- Holds a 950 W suction motor under a deck and leads its exhaust up to slots in that deck.
- Datum: motor axis at the deck's underside; depths are downward.
- Motor: 0.9 kg; 106 mm across from 12 to 48 mm deep. Its 44 mm tail ends 115 mm deep, in a rubber cup 52.6 mm across that also takes the starting torque.
- The motor's plug needs an 18 mm way out below.
- Deck: exhaust slots between radii of 27 and 49 mm; a locating ring 113.7 mm outside and 3 mm deep. Screw bosses 8 mm deep stand at radius 66, at 45°, 135° and 270°.
- Room: walls 71 mm to one side and 63 mm behind; from 71 mm deep downward, a partition 61 mm in front; 135 mm of depth.
- Warm exhaust air, mains nearby, transport shocks of 40 g.
- 60,000 a year.

Warm air and mains call for a flame-retardant plastic; polypropylene also stands the heat. The housing is one deep pot, 118 mm across and 123 mm deep, with walls of about 2 mm. Its rim closes round the deck's ring, so the air can leave only by the slots. Beside the motor a gap of some 3.6 mm gives about 1,200 mm² for the flow.

A ring 12 mm high on the floor holds the rubber cup, and the hole in its middle passes the plug.

Motor and pot weigh about 1 kg. A 40 g shock pulls with 390 N, of which the lone lug at 270° takes 41 %, or 160 N, 7 mm from the wall. A plain lug of 15 × 2.6 mm would see 160 × 7 / 16.9 = 66 MPa, more than polypropylene bears. Two gussets under each lug run about 28 mm down the wall and bring that to a few MPa.

The model, in build123d:

```python
"""Fan housing. The motor's axis is at x = y = 0; z points up, and the deck's underside lies at z = 183."""

import math
from functools import cache
from build123d import *

WALL = 2
DRAFT = 0.6
SCREW_CLEAR = 3.2
DOCK_WALL = 3
BASE_Z = 186
HOUSING_Z = 60
HOUSING_R, HOUSING_LUGS, HOUSING_LUG_R, HOUSING_LUG, HOUSING_GUSSET, MOTOR_LEAD_D = 59, (45, 135, 270), 66, (15, 2.6), (1.8, 28), 18  # lug: width, thickness; gusset: thickness, height
sin, cos, tan = (lambda a, f=f: f(math.radians(a)) for f in (math.sin, math.cos, math.tan))


def polar(radius, angle, centre=(0, 0)):
    return centre[0] + radius * cos(angle), centre[1] + radius * sin(angle)


ALONG_Y = Plane(origin=(0, 0, 0), x_dir=(1, 0, 0), z_dir=(0, -1, 0))  # sketches in x and z; heights are -y


def outline(corners, r=0, grow=0):
    """A polygon with rounded corners (a third number is that corner's own radius), moved outward by grow."""
    if sum(a[0] * b[1] - a[1] * b[0] for a, b in zip(corners, [*corners[1:], corners[0]])) < 0:
        corners = corners[::-1]
    ends, edges = [], []
    for before, corner, after in zip([corners[-1], *corners], corners, [*corners[1:], corners[0]]):
        p = Vector(*corner[:2])
        u, v = (p - Vector(*before[:2])).normalized(), (Vector(*after[:2]) - p).normalized()
        turn = math.atan2(u.cross(v).Z, u.dot(v))
        out = Vector(u.Y + v.Y, -u.X - v.X).normalized()
        p += out * (grow / math.cos(turn / 2))
        radius = corner[2] if len(corner) > 2 else r
        radius = max(radius + math.copysign(1, turn) * grow, 0.6) if radius else 0
        reach = radius * math.tan(abs(turn) / 2)
        ends.append((p - u * reach, p + v * reach))
        if radius:
            edges.append(Edge.make_three_point_arc(p - u * reach, p - out * math.copysign(radius / math.cos(turn / 2) - radius, turn), p + v * reach))
    edges += [Edge.make_line(a[1], b[0]) for a, b in zip(ends, [*ends[1:], ends[0]]) if (a[1] - b[0]).length > 1e-6]
    return facing_up(Face(Wire(edges)))


def facing_up(face):
    return face if face.normal_at().Z > 0 else -face


def rect(x0, x1, y0, y1, r=0, grow=0):
    return outline([(x0, y0), (x1, y0), (x1, y1), (x0, y1)], r, grow)


def centred(at, w, h, r=0, angle=0, grow=0):
    return Pos(*at) * Rot(0, 0, angle) * rect(-w / 2, w / 2, -h / 2, h / 2, r, grow)


def disc(at, d):
    return Pos(*at) * Face(Wire.make_circle(d / 2))


def discs(places, d):
    return [disc(at, d) for at in places]


def prism(sketch, z0, z1, draft=DRAFT, on=Plane.XY):
    """The sketch at z0, drawn out to z1 and narrowing on the way."""
    height = (0, 0, abs(z1 - z0))
    if draft and len(sketch.edges()) == 1:
        r = sketch.edges()[0].radius
        solid = Pos(sketch.center()) * Solid.make_cone(r, r - height[2] * tan(draft), height[2])
    else:
        solid = Solid.extrude_taper(sketch, height, draft) if draft else Solid.extrude(sketch, height)
    return on.location * Pos(0, 0, z0) * (solid if z1 > z0 else solid.mirror(Plane.XY))


def pad(sketches, z0, z1, draft=DRAFT, on=Plane.XY, mode=Mode.ADD):
    add([prism(s, z0, z1, draft, on) for s in (sketches if isinstance(sketches, list) else [sketches])], mode=mode)


def pocket(sketches, z0, z1, draft=DRAFT, on=Plane.XY):
    pad(sketches, z0, z1, draft, on, Mode.SUBTRACT)


def holes(places, d, z0, z1, on=Plane.XY):
    pocket(discs(places, d), z0, z1, 0, on)


def fence(outer, inner, z0, z1, on=Plane.XY):
    """A wall between two outlines, both as at its root z0."""
    room = prism(inner, z0, 2 * z1 - z0, 0, on) if abs(z1 - z0) <= 3 else prism(facing_up(Face(inner.outer_wire().offset_2d(abs(z1 - z0) * tan(DRAFT), kind=Kind.INTERSECTION))), z1, z0, DRAFT, on)
    add(prism(outer, z0, z1, DRAFT, on).cut(room))


def spun(profile, at=(0, 0), start=0, arc=360, on=Plane.XY):
    return on.location * Pos(*at) * Rot(0, 0, start) * Solid.revolve(Plane.XZ * (profile if isinstance(profile, Face) else outline(profile)), arc, Axis.Z)


def turned(profile, at=(0, 0), start=0, arc=360, on=Plane.XY, mode=Mode.ADD):
    """A revolve of (r, z) or (r, z, fillet) corners."""
    add(spun(profile, at, start, arc, on), mode=mode)


UNDER_BASE = BASE_Z - DOCK_WALL
LUG_Z, MOTOR_D = UNDER_BASE - 8, 44


@cache
def make_fan_housing():
    r, z, (wide, thick), (web, high) = HOUSING_R, HOUSING_Z, HOUSING_LUG, HOUSING_GUSSET
    tip = HOUSING_LUG_R + 4.5
    side_view = prism(outline([(r - 3, LUG_Z), (tip - 0.5, LUG_Z), (tip - 0.7, LUG_Z - thick - 1), (r - 3, LUG_Z - high - 6)]), -wide, wide, 0, ALONG_Y)
    gussets = [side_view.intersect(prism(centred((r + 4, side * (wide - web - 0.6) / 2), 30, web), LUG_Z, LUG_Z - high - 7)).solid() for side in (1, -1)]
    with BuildPart() as housing:
        turned([(0, z), (r - 1.2, z, 3), (r, LUG_Z - WALL), (r, LUG_Z), (r - 0.1, UNDER_BASE), (0, UNDER_BASE)])
        pad([Rot(0, 0, a) * rect(r - 3, tip, -wide / 2, wide / 2, 1) for a in HOUSING_LUGS], LUG_Z, LUG_Z - thick, 0)
        add([Rot(0, 0, a) * gusset for a in HOUSING_LUGS for gusset in gussets])
        turned([(0, z + WALL), (r - 1.2 - WALL, z + WALL, 1), (r - 1.9, UNDER_BASE), (0, UNDER_BASE)], mode=Mode.SUBTRACT)
        fence(disc((0, 0), MOTOR_D + 12), disc((0, 0), MOTOR_D + 8), z + WALL, z + 14)
        holes([polar(HOUSING_LUG_R, a) for a in HOUSING_LUGS], SCREW_CLEAR, LUG_Z - thick, LUG_Z)
        holes([(0, 0)], MOTOR_LEAD_D, z, z + WALL)  # passes the motor's plug; the rubber cup parts it from the exhaust
    return housing.part


result = make_fan_housing()
```
